- Takes the torque of a hip joint out of its housing to a knuckle that leads to the thigh. It must suit both sides.
- Datum: the hip axis, thigh upright.
- Shaft seat: 10.03, a press fit with no play. A 3 mm spring pin from the cam lies 12 from the axis, almost straight below it (1 behind).
- Knuckle: its pin, on which the rod swings sideways, lies in the lever's plane, square to the socket, with its middle 44 ahead and 59 below. The socket runs back and up from there at 27 degrees. Its floor, 8 from that point, is 3.2 × 8.6; it widens by 1 degree a side to 3.8 × 9.2 at its mouth at 24. The knuckle's back edges are rounded by 3.5, so at the tang's two edges the mouth lies at 23.2 and leaves room for the strip to widen. Two 2.5 cross pins at 12.5 and 19.
- The housing's slot is 5.5 high. Stop pads meet the rear edge 36.5 from the axis and the front edge 29 from it.
- Loads: 3.4 N m about the axis; a 20 N sideways snag 365 below and 90 ahead of the axis.
- Rain. 16,000 a year.

The snag decides this part, not the hip torque. On a strip 11 wide and 3 thick, 3.4 N m in its plane gives only 3,400 / 60.5 = 56 MPa. At the socket's mouth, with the knuckle taken as locked straight ahead, a snag gives the tang 20 × 205 / 13 = 315 MPa in bending, about 520 with twist. A thicker strip would use up the slot, so I keep 3 mm and harden C45 to 40 HRC.

The part is flat, so it is stamped, and the same piece turned over serves the other hip. The bore is ground after hardening for the press fit, and the pin holes are drilled in a jig. Black paint keeps the rain off; the bore and the pin holes stay bare.

A round hub of 11 mm radius flows into the strip. The strip leaves 18 degrees ahead of straight down and turns forward twice to line up with the socket. There it narrows to a tang that tapers with the socket, from 8.7 to 8.2 mm, and bottoms in the knuckle before the cross pins go in.

The part in FreeCAD (millimetres):

```python
"""Lever, thigh upright. The hip axis is z through the origin, at half the thickness; x points rearward and y up."""

import math
import FreeCAD as App
import Part
from FreeCAD import Vector

LEFT, RIGHT = 1, -1  # the lever's edges: the rear one and the front one
SIDES = (LEFT, RIGHT)
SWIVEL_AHEAD, SWIVEL_BELOW = 44, 59  # the knuckle's axis from the hip axis, thigh upright
KNUCKLE_PITCH = 27
LEVER_T = 3
HUB_BORE = 10
DRIVE_PIN_D, DRIVE_PIN_R, DRIVE_PIN_ANGLE = 3, 12, -85  # ISO 8752: it leads the torque from the cam straight into the lever
LEVER_W, LEVER_HUB_R, LEVER_ROOT, KNEE_R, KNEE_ANGLE = 11, 11, 20, 37, 18
KNUCKLE_BACK = 24
TANG_END = 8
TANG_W = 8.2
TANG_PINS = (12.5, 19)
TANG_PIN_D = 2.5


def sin(degrees):
    return math.sin(math.radians(degrees))


def cos(degrees):
    return math.cos(math.radians(degrees))


def tan(degrees):
    return math.tan(math.radians(degrees))


def polar(radius, degrees):
    return Vector(radius * cos(degrees), radius * sin(degrees), 0)


def fillets(corners):
    """For each corner (x, y, radius): where its arc starts, passes and ends."""
    points, arcs = [Vector(x, y, 0) for x, y, _ in corners], []
    for k in range(len(points)):
        here, radius = points[k], corners[k][2]
        into, out = (here - points[k - 1]).normalize(), (points[(k + 1) % len(points)] - here).normalize()
        turn = math.degrees(math.atan2(into.cross(out).z, into.dot(out)))
        reach = radius * tan(abs(turn) / 2)
        middle = here + (out - into).normalize() * (radius * (1 / cos(turn / 2) - 1))
        arcs.append((here - into * reach, middle, here + out * reach))
    return arcs


def outline(corners):
    """The face inside rounded corners."""
    arcs = fillets(corners)
    edges = []
    for before, (start, middle, end) in zip(arcs[-1:] + arcs, arcs):
        if (start - before[2]).Length > 1e-4:
            edges.append(Part.LineSegment(before[2], start).toShape())
        edges.append(Part.Arc(start, middle, end).toShape())
    return Part.Face(Part.Wire(edges))


DRIVE_PIN = polar(DRIVE_PIN_R, DRIVE_PIN_ANGLE)


def along_knuckle(behind):
    return Vector(-SWIVEL_AHEAD, -SWIVEL_BELOW, 0) + polar(behind, KNUCKLE_PITCH)


def lever_outline():
    """A round hub, and a strip that turns forward twice and narrows to the knuckle's tang."""
    down, shoulder = -90 - KNEE_ANGLE, KNUCKLE_BACK - 1
    spine = [polar(LEVER_ROOT, down), polar(KNEE_R, down), along_knuckle(KNUCKLE_BACK + 2.5), along_knuckle(shoulder), along_knuckle(TANG_END)]
    widths = [LEVER_W] * 3 + [TANG_W + 2 * (shoulder - TANG_END) * tan(1), TANG_W]
    ways = [(b - a).normalize() for a, b in zip(spine, spine[1:])]
    edges = {}
    for hand in SIDES:
        edges[hand] = [polar(LEVER_HUB_R / cos(45), down + hand * 135), polar(LEVER_HUB_R / cos(22), down + hand * 68)]
        for point, width, into, out in zip(spine, widths, ways[:1] + ways, ways + ways[-1:]):
            mitre = (into + out) * (1 / (1 + into.dot(out)))
            edges[hand].append(point + Vector(-mitre.y, mitre.x, 0) * (hand * width / 2))
    radii = {LEFT: (LEVER_HUB_R, LEVER_HUB_R, 10, 10, 8, 6, 1.5), RIGHT: (LEVER_HUB_R, LEVER_HUB_R, 10, 10, 4, 6, 1.5)}
    rear, front = ([(point.x, point.y, radius) for point, radius in zip(edges[hand], radii[hand])] for hand in SIDES)
    return rear + front[::-1]


def pin_hole(diameter, centre):
    return Part.makeCylinder(diameter / 2, LEVER_T, centre)


lever = outline(lever_outline()).extrude(Vector(0, 0, LEVER_T))
holes = [pin_hole(HUB_BORE, Vector(0, 0, 0)), pin_hole(DRIVE_PIN_D, DRIVE_PIN)]
holes += [pin_hole(TANG_PIN_D, along_knuckle(behind)) for behind in TANG_PINS]
lever = lever.cut(holes).removeSplitter()

result = lever.translated(Vector(0, 0, -LEVER_T / 2))
Part.show(result)
```
